Air leaves a robot vacuum's dust bin through an upright grille and must reach the underside of a fan lying flat behind it. This part leads it there and carries the fan. Datum: the floor under the robot's centre; x forward, z up.

The chassis gives a flat, closed floor at z 22. Bosses for 2.9 mm screws end at x −76, y ±53, z 30. The grille, 102 wide and 51 high, stands on that floor with the foot of its back at x −55 and leans 0.6° backward; it will be fixed to your part.

The fan is 72 mm across, centred at x −101, with its underside at z 40 and a 30 mm inlet in the middle. Three ears, 42.2 mm from its centre at 55°, 160° and 250° from forward, stand on 3 mm rubber mounts and take 2.2 mm screws. A foam ring seals the inlet.

Behind x −95.5, walls stand at y ±48.5; another is at x −148.5. The fan weighs 0.14 kg and draws 900 Pa. The part must resist flame. 200,000 a year.

The duct is a shell without a bottom; the chassis's floor closes it. That makes it a simple moulding whose core leaves through the open underside and mouth. PC-ABS V0 suits the place beside a motor.

Under the fan it is a flat, round plenum of 46 mm radius with its deck at z 37, which leaves the 3 mm that the mounts need. Ahead of the fan it rises to z 73 to meet the grille. The skin is 2 mm thick, and the sides lean 3° so that the mould shuts cleanly beside the mouth.

A 32 mm hole in the deck clears the fan's inlet. Round its edge the 13 mm high plenum offers π × 32 × 13 = 1,300 mm², ample for the inlet's 707 mm². The riser is tighter: 7 × 86 mm, or about 600 mm². That is the price of the short space between fan and bin.

Three bosses hang under the deck for the fan's screws. Two hollow towers fit over the chassis's bosses.

The model, in CadQuery:

```python
"""Fan duct."""

import math
import cadquery as cq

SIDES = (1, -1)  # left, right
WALL = 2.5
THIN = 2
DRAFT = 0.6
COVE = 1
SHUT_OFF = 3
SMALL, LARGE = 2.2, 2.9  # thread-forming screws
PILOT, CLEAR, BOSS = {SMALL: 1.75, LARGE: 2.3}, {SMALL: 2.5, LARGE: 3.2}, {SMALL: 4.8, LARGE: 6}
HEIGHT = 79
BELLY = 10
FLOOR = BELLY + WALL
RIM = 22


def polar(r, angle, centre=(0, 0)):
    return centre[0] + r * math.cos(math.radians(angle)), centre[1] + r * math.sin(math.radians(angle))


def both(*points):
    return [(x, side * y) for x, y in points for side in SIDES]


BIN_X = (-52, 30)
WELL_X = BIN_X[0] - 0.9
GRILLE_H = 51
FAN_X = -101
FAN_R = 36
DECK_Z = 37
FAN_EARS = (55, 160, 250)
DUCT_SCREW = (-76, 53)


def discs(d, places, z0, z1, draft=0):
    """Round pegs from z0 up to z1, narrowing by the draft (widening, if that is negative)."""
    return cq.Workplane("XY", origin=(0, 0, z0)).pushPoints(places).circle(d / 2).extrude(z1 - z0, taper=draft)


DUCT_R = FAN_R + 10
FAN_SCREWS = [polar(FAN_R + 6.2, angle, (FAN_X, 0)) for angle in FAN_EARS]
LEAN = math.tan(math.radians(DRAFT))
GRILLE_X = WELL_X - (RIM - FLOOR + 1) * LEAN


def duct_mouth():
    """What lies ahead of the duct's open face, which leans back with the grille."""
    x = GRILLE_X - THIN
    return (
        cq.Workplane("XZ")
        .polyline([(x, RIM), (0, RIM), (0, HEIGHT), (x - (HEIGHT - RIM) * LEAN, HEIGHT)])
        .close()
        .extrude(80, both=True)
    )


def duct_body(inset):
    """The plenum, so far inside its skin; its sides lean, as the mould's halves shut beside its mouth."""
    half, riser = DUCT_R - inset, FAN_X + FAN_R + 1 + inset
    end, deck = -42 - inset, DECK_Z - inset
    above_deck = (
        cq.Workplane("XZ")
        .polyline([(-190, deck), (riser, deck), (riser + (HEIGHT - deck) * LEAN, HEIGHT), (-190, HEIGHT)])
        .close()
        .extrude(60, both=True)
    )
    return (
        cq.Workplane("XY", origin=(0, 0, RIM))
        .moveTo(end, -half)
        .lineTo(end, half)
        .lineTo(FAN_X, half)
        .threePointArc((FAN_X - half, 0), (FAN_X, -half))
        .close()
        .extrude(GRILLE_H - inset, taper=SHUT_OFF)
        .cut(above_deck)
        # the inside corner at the foot of the riser
        .edges(cq.selectors.NearestToPointSelector((riser, 0, deck)))
        .fillet(COVE + inset)
        # the outside corners, all but the rim
        .edges("(not |Y) or >Z")
        .filter(lambda edge: edge.Center().z > deck - 0.01)
        .fillet(COVE + THIN - inset)
    )


duct = (
    duct_body(0)
    .union(
        cq.Workplane("XY", origin=(0, 0, RIM))
        .pushPoints(both((DUCT_SCREW[0], DUCT_R + 2)))
        .rect(10, 10)
        .extrude(THIN)
    )
    .cut(duct_body(THIN))
    .cut(duct_mouth())
)

# fan screws and air inlet
duct = (
    duct.union(discs(BOSS[SMALL], FAN_SCREWS, DECK_Z - 7, DECK_Z, -DRAFT))
    .cut(discs(PILOT[SMALL], FAN_SCREWS, DECK_Z - 7, DECK_Z))
    .cut(discs(32, [(FAN_X, 0)], DECK_Z - THIN, DECK_Z))
)

# Hollow towers that stand over the chassis's bosses and take their screws.
lugs, seat = both(DUCT_SCREW), RIM + 8
duct = (
    duct.union(discs(10.4, lugs, RIM, seat + THIN, DRAFT))
    .cut(discs(6.8, lugs, RIM, seat, DRAFT))
    .cut(discs(CLEAR[LARGE], lugs, seat, seat + THIN))
)

result = duct
```
